This shaft carries a servo motor's magnets and drives a strain wave gear in a robot's shoulder joint. We need 400 a year. Positions are in mm from the rear face of the front bearing, positive toward the gear.

- Bearings 35 × 47 × 7: at 0 to 7 and −49.5 to −42.5. A spring pushes the rear one forward.
- Magnet ring, bore 42: −34.5 to −6.5, bonded.
- Wave generator, bore 34: 31 to 46, pressed on.
- Lip seal for a 32 mm shaft: 47 to 51, with a wall at 51.
- Brake hub, bore 34: −71.5 to −53, pressed on. An encoder ring, bore 34.1, follows, bonded, to −74.5.
- Another encoder ring turns at −75.5.

A fixed-length cable tube, 27.1 mm outside, passes through the middle and turns at another speed. The shaft bears 3.1 N m continuously, 5.1 N m at peak, up to 289 N of thrust and 2,420 rpm. Gear grease reaches the seal.

Everything here slides on from one end or the other, so the shaft is thickest in the middle and steps down both ways. It is turned from 42CrMo4 tube, quenched and tempered, and its seats are ground. Steel expands like the rings pressed onto it. Tempered, it has only about 30 HRC, though, and the seal's lip rubs at 4.1 m/s, which calls for about 55. The 32 mm track must therefore be nitrided, 0.3 mm deep, before it is ground, or it will wear and let grease through to the brake.

The 30 mm bore leaves 1.45 mm round the cable tube. That makes the wall only 1 mm under the seal, but this tip carries no torque. At the gear's seat the wall is 2 mm, and 5.1 N m gives under 2 MPa of shear.

The magnet seat is 41.9 mm, for a bond line of 0.05 mm all round, and a 45.9 mm collar stops the ring at −6.5. Shoulders of 38 mm locate both bearings on seats of 35.01 mm. The 34.04 mm ends hold the wave generator and brake hub by a light press. The shaft is 125 mm long and ends 0.5 mm short of the wall and 1 mm short of the other encoder ring.

The part in build123d (millimetres):

```python
"""Shoulder rotor shaft. z points toward the gear; the front bearing's rear face, from which the brief counts, is at z = 30."""

import math
from dataclasses import dataclass
from build123d import *

GLUE = 0.1
TIGHT = 0.04
LEAD_IN = 0.5


@dataclass(frozen=True)
class Collar:
    """The socket that takes the next joint's hub or a tube's end, held by radial countersunk screws."""
    bore: float
    outside: float
    depth: float
    spigot: float  # length of a hub in it
    m: int
    count: int
    plane: float  # of the screws, from the mouth
    screw: int


WIDE = Collar(110, 119, 20, 14, 5, 8, 7.5, 16)
HUB_FLANGE = 3
SHIELD = 10
BRAKE_FLANGE = 3
END_TURN = 5
CAN_WALL = 6
PCB = 1.6
ENCODER = 3
WINDING_ROOM = 2
SEAL_WIDTH = 4
FIN = 1.8
FIN_GAP = 0.6


@dataclass(frozen=True)
class Size:
    """One size of joint. z runs along its axis toward the output, from the axis of its collar, which points along x."""
    name: str
    gear: int  # strain wave gear, hat type with crossed roller bearing
    ring: float  # its outside, bolt circle and length
    ring_pcd: float
    ring_length: float
    race: float
    flex: float
    gear_length: float
    hub: Collar
    hub_pcd: float
    m: int  # screws of ring and hub: size, lengths
    screws: tuple
    out: float  # shoulder of the output hub
    barrel: float  # housing: outside, inside, ends, the ledge that the gear is screwed to
    room: float
    front: float
    rear: float
    ledge: float
    window: float
    flange: float  # of the motor can
    motor: float  # outside, air gap, stack, and the length of the can behind the stack
    gap: float
    stack: float
    behind: float
    journal: float  # rotor shaft: bearing seats, magnet seat, bore
    magnet: float
    hollow: float
    seal: tuple  # lip seal on the rotor's tip: shaft, outside
    tube: float  # cable tube: outside, bore
    bore: float
    standoffs: tuple  # in front of the board and behind it
    cap: float  # top of the cap
    cable: float  # bus cable and motor lead
    wire: float

    seat = property(lambda s: s.out - HUB_FLANGE - s.gear_length)
    web = property(lambda s: s.seat - s.flange)
    stator = property(lambda s: s.web - END_TURN - 1.5)
    can_end = property(lambda s: s.stator - s.stack - s.behind)
    recess = property(lambda s: max(0, END_TURN + WINDING_ROOM - s.behind))  # in the end shield, round its bearing
    can = property(lambda s: s.motor + 2 * CAN_WALL)
    can_pcd = property(lambda s: s.motor + CAN_WALL)
    brake = property(lambda s: s.can_end - SHIELD)
    board = property(lambda s: s.brake - BRAKE_FLANGE - s.standoffs[0])
    back = property(lambda s: s.board - PCB)
    post = property(lambda s: s.back - s.standoffs[1])
    brake_end = property(lambda s: s.board + 10)
    bearing = property(lambda s: s.journal + 12)
    nose = property(lambda s: s.journal - 1)
    bend = property(lambda s: 3 * s.cable + 1)
    duct = property(lambda s: (s.can + s.room) / 4)
    lead = property(lambda s: (s.motor - s.wire) / 2 - 3.5)
    brake_lead = property(lambda s: s.lead + s.wire / 2 + 2.5)
    coil = property(lambda s: s.lead - s.wire / 2 - 1.5)
    hexagon = property(lambda s: s.nose + 4)
    spigot = property(lambda s: s.room - 1)  # of the cap
    fins = property(lambda s: [s.front + k * (FIN + FIN_GAP) for k in range(4)])  # the mouth ring's and the boot's in turn
    motor_socket = property(lambda s: (0, s.motor / 2 - 3.5))  # all on the rear of the drive board
    brake_socket = property(lambda s: polar(s.can_pcd / 2 - 6, 205)[:2])
    collar_socket = property(lambda s: (s.duct + polar(2 * s.bend, 210)[0], -s.bend))
    tube_socket = property(lambda s: (0, -2 * s.bend))
    notches = property(lambda s: ((0, s.duct, s.cable + 2), (LEAD_ANGLE, s.lead, s.wire + 2)))  # in its rim: angle, radius of the cable, width


SHOULDER = Size("Shoulder", 32, ring=142, ring_pcd=132, ring_length=24, race=116, flex=82, gear_length=42, hub=WIDE, hub_pcd=100, m=5, screws=(40, 40), out=80,
                barrel=149, room=140, front=63, rear=-64, ledge=11, window=44, flange=5, motor=100, gap=62, stack=28, behind=8,
                journal=35, magnet=42, hollow=30, seal=(32, 42), tube=26, bore=22, standoffs=(25, 30), cap=-90, cable=8, wire=7)
LEAD_ANGLE = 160


def polar(r, angle, z=0):
    return r * math.cos(math.radians(angle)), r * math.sin(math.radians(angle)), z


def section_of(*corners):
    """Half of a turned section, from corners (r, z), or (r, z, chamfer)."""
    points = []
    for before, corner, after in zip(corners[-1:] + corners[:-1], corners, corners[1:] + corners[:1]):
        at = Vector(corner[0], 0, corner[1])
        points += [at + (Vector(n[0], 0, n[1]) - at).normalized() * corner[2] for n in (before, after)] if len(corner) > 2 else [at]
    return Face(Wire.make_polygon(points))


s = SHOULDER

nose, journal, magnet, bore = (s.nose + TIGHT) / 2, (s.journal + 0.01) / 2, (s.magnet - GLUE) / 2, s.hollow / 2
step, tail, gear = s.seat + s.gear_length - 1, s.brake_end - 1 - ENCODER, s.seat + s.ring_length + 2
track, tip = s.seal[0] / 2, s.out - HUB_FLANGE + SEAL_WIDTH - 0.5
with BuildPart() as p:
    revolve(section_of((bore, tail), (nose, tail, LEAD_IN), (nose, s.brake - 0.5), (journal, s.brake), (journal, s.can_end), (journal + 1.5, s.can_end), (journal + 1.5, s.can_end + 3),
                       (magnet, s.can_end + 3, LEAD_IN), (magnet, s.stator), (magnet + 2, s.stator), (magnet + 2, s.web - 2), (journal + 1.5, s.web - 2), (journal + 1.5, s.web),
                       (journal, s.web), (journal, gear - 0.5), (nose, gear), (nose, step - 0.5), (track, step), (track, tip, LEAD_IN), (bore, tip)), Axis.Z)

result = p.part
```
